Each motor of a quadcopter stands on a small plate at the end of two arms. Datum: motor axis, +Y outward, sizes in mm.

- Motor on top: four M3 threads at (±8, 0) and (0, ±8) in feet 4 high. A screw head in the middle, 4.8 across, must be reachable from below.
- Arms below: 3 thick, on edge, 19.5° off Y and converging outward. Tenons of 5 x 3, 2.9 long, stand at (±4.8, −13.6). The arms end at y = −6.3 and pass under the motor screw at (0, −8).
- Standoffs of 7 diameter below at (±10.25, 8.2), with M3 countersunk screws from above.
- A press nut with a 4.2 shank at (0, −16), on top.

The rotor lifts 16 N. The plate sits far out, so keep it light. We can't cut carbon or glass fibre. Quantity: 6,000 a year.

Bending is small. As a beam between the standoffs and the press nut, 24.2 mm apart, the plate sees at most 16 x 8.2 x 16 / 24.2 = 87 N mm at the motor axis. Holes and countersinks leave about 5.5 mm of width there, so 87 / (5.5 x 3² / 6) = 11 MPa. Phenolic laminate takes about 130 and weighs half as much as aluminium, so I rout the plate from 3 mm sheet.

- The motor screws are countersunk from below, since the arm ends cross under one of the heads.
- A 7 mm hole on the axis lets a driver reach the middle screw.
- Mortises have 0.1 mm play, relieved corners and a chamfer on the underside, where the tenons enter.
- The outline wraps the fixings: 28.9 mm wide at the standoffs, with corners of 4.2 mm radius round their screws, narrowing to the press nut, 33.6 mm long.

The model, in CadQuery:

```python
"""Upper pod plate."""

import math
import cadquery as cq

MOTOR_XY = 74.25
PLATE_T = 3
M3_CLEAR = 3.2
M3_SINK = 6.72
ROUTED_R = 0.8  # inside corners of the frame plates
TENON = 5
TENON_PLAY = 0.1
LEAD_IN, MOUTH_R = 0.3, 1  # chamfer of bores and mortises, and the corner that it follows in a mortise
ARM_ROOT = (4.3, -40.9)
ARM_ANGLE = 25.5
ARM_SPAN = 63.1
POD_POSTS, POD_CORNER_R, POD_BOLT_Y = [(-10.25, 8.2), (10.25, 8.2)], 4.2, -16
POD_HEEL = (8.9, -21.2)
PRESS_NUT_HOLE, SHAFT_HOLE = 4.2, 7
FOOT_CIRCLE = 16
ROTORS = {"front left": (1, -1), "front right": (-1, -1), "rear right": (-1, 1), "rear left": (1, 1)}
FEET = [(FOOT_CIRCLE / 2 * x, FOOT_CIRCLE / 2 * y) for x, y in ((1, 0), (0, 1), (-1, 0), (0, -1))]


def both_sides(half):
    """A whole outline from its +X half, which is listed from front to rear."""
    return [*half, *[(-x, y) for x, y in reversed(half)]]


def turn(angle):
    return cq.Location((0, 0, 0), (0, 0, 1), angle)


def into_pod(rotor):
    """From the frame's coordinates to a pod's: +Y points outward along the diagonal."""
    x, y = ROTORS[rotor]
    return turn(90 - math.degrees(math.atan2(y, x))) * cq.Location((-x * MOTOR_XY, -y * MOTOR_XY, 0))


def arm_root(node, side):
    """An arm in plan: the origin at its inner tenon, +X along it. node: degrees round from the nose."""
    root = cq.Location((side * ARM_ROOT[0], ARM_ROOT[1], 0))
    return turn(node) * root * turn(-ARM_ANGLE if side > 0 else 180 + ARM_ANGLE)


POD_MORTISES = [
    into_pod("front left") * arm * cq.Location((ARM_SPAN, 0, 0)) for arm in (arm_root(0, 1), arm_root(90, -1))
]


def mortise(length=TENON, width=PLATE_T):
    """A slot for a tenon of plate, with its corners relieved."""
    l, w = length + TENON_PLAY, width + TENON_PLAY
    reach = (ROUTED_R - 0.05) / math.sqrt(2)
    reliefs = (
        cq.Workplane("XY")
        .rect(l - 2 * reach, w - 2 * reach, forConstruction=True)
        .vertices()
        .circle(ROUTED_R)
        .extrude(PLATE_T)
    )
    return cq.Workplane("XY").rect(l, w).extrude(PLATE_T).union(reliefs)


def mortise_mouth():
    """The chamfer of a mortise, on the face where the tenon enters."""
    mouth = (
        cq.Sketch()
        .rect(TENON + TENON_PLAY + 2 * LEAD_IN, PLATE_T + TENON_PLAY + 2 * LEAD_IN)
        .vertices()
        .fillet(MOUTH_R + LEAD_IN)
    )
    return cq.Workplane("XY").placeSketch(mouth).extrude(2 * LEAD_IN, taper=45)


def hollow(y, chord, depth):
    """A cutter that curves the rear edge, at y, inward."""
    radius = (chord ** 2 / 4 + depth ** 2) / (2 * depth)
    return cq.Workplane("XY").center(0, y - radius + depth).circle(radius).extrude(PLATE_T)


x, y = POD_POSTS[1]
nose, heel = (x + POD_CORNER_R + 0.9, y + POD_CORNER_R), POD_HEEL

plate = (
    cq.Workplane("XY")
    .polyline(both_sides([heel, nose]))
    .close()
    .extrude(PLATE_T)
    .edges("|Z and >Y")
    .fillet(POD_CORNER_R)
    .edges("|Z and <Y")
    .fillet(3)
    .cut(hollow(heel[1], 2 * heel[0] - 7, 0.8))
)

for place in POD_MORTISES:
    plate = plate.cut(mortise().val().moved(place))
    plate = plate.cut(mortise_mouth().val().moved(place))

plate = (
    plate.faces(">Z")
    .workplane(origin=(0, 0, 0))
    .pushPoints([(0, 0)])
    .hole(SHAFT_HOLE)
    .pushPoints([(0, POD_BOLT_Y)])
    .hole(PRESS_NUT_HOLE)
    .pushPoints(POD_POSTS)
    .cskHole(M3_CLEAR, M3_SINK, 90)
)
plate = plate.faces("<Z").workplane(origin=(0, 0, 0)).pushPoints(FEET).cskHole(M3_CLEAR, M3_SINK, 90)

result = plate
```
